Each motor pod of a toy drone is split into an upper and a lower half. A short stub points outward at the split, with an LED in its end. This piece covers the LED, lets its light out, and holds the two halves together.

From the stub's shoulder, outward:
- shoulder 5.2 mm across
- a spigot, half on each shell, 3.76 mm ±0.04 across, ending at 1.95 mm
- a neck in the spigot, 3.58 mm across, from 0 to 0.45 mm, back to full size at 0.6 mm
- room for the piece to 3.5 mm

A crash tries to part the halves across the stub. It goes on by hand push, after the halves are closed, and must stay on in a 1.5 m fall. Yearly need 800,000; the moulds have no slides or collapsing cores.

A closed ring round both half-spigots takes the parting load in its wall, not in the snap. The snap only has to stop the cap from sliding off.

The bore is 3.7 mm, 0.06 mm under the spigot, so at nominal size the halves are drawn tight. At the mouth a bead stands in by 0.09 mm all round and drops into the neck.

That bead is 5% of the bore's radius and has to strip off a plain core. It also stretches about 7% as it passes the spigot (3.76 over 3.52 mm). Clarified PP takes both and still passes light; a stiff clear plastic could crack.

The wall is 0.75 mm and the end about 0.7 mm thick. The floor lies 0.1 mm beyond the spigot, so the cap seats on the shoulder. It stands out 2.9 mm.

CAD program (FreeCAD, mm):

```python
"""Lamp cap. The stub's outer part; z points outward from its mouth, in which a bead snaps into the spigot's neck."""

import math
import FreeCAD as App
import Part
from FreeCAD import Vector

STUB_D, STUB_SHOULDER, STUB_END = 5.2, 4.6, 7.5
CAP_FACE_D, CAP_FACE_SUNK = 4, 0.15
CAP_BORE_D = 3.7
CAP_FLOOR = 6.65
CAP_BEAD, CAP_BEAD_L = 0.09, 0.6  # all round, and 5% of the bore, the most that strips off a core; the pod's loads go across the cap, not on the bead


def lean(degrees):
    return math.tan(math.radians(degrees))


def bead_outline(r):
    """The step at a lamp cap's mouth, on a seat of that radius: (from the shoulder, radius)."""
    return [(CAP_BEAD_L - 0.15, r - CAP_BEAD), (CAP_BEAD_L, r)]


r, bore, floor, face = STUB_D / 2, CAP_BORE_D / 2, CAP_FLOOR - STUB_SHOULDER, STUB_END - STUB_SHOULDER
outline = [(0, floor), (bore, floor), *[(x, z) for z, x in bead_outline(bore)[::-1]], (bore - CAP_BEAD, 0.2), (bore + 0.1, 0), (r, 0),
           (r - face * lean(1), face - 0.2), (r - 0.25, face), (CAP_FACE_D / 2 + CAP_FACE_SUNK, face), (CAP_FACE_D / 2, face - CAP_FACE_SUNK),
           (0, face - CAP_FACE_SUNK), (0, floor)]
profile = Part.Face(Part.makePolygon([Vector(x, 0, z) for x, z in outline]))
cap = profile.revolve(Vector(0, 0, 0), Vector(0, 0, 1), 360)

result = cap
Part.show(result)
```
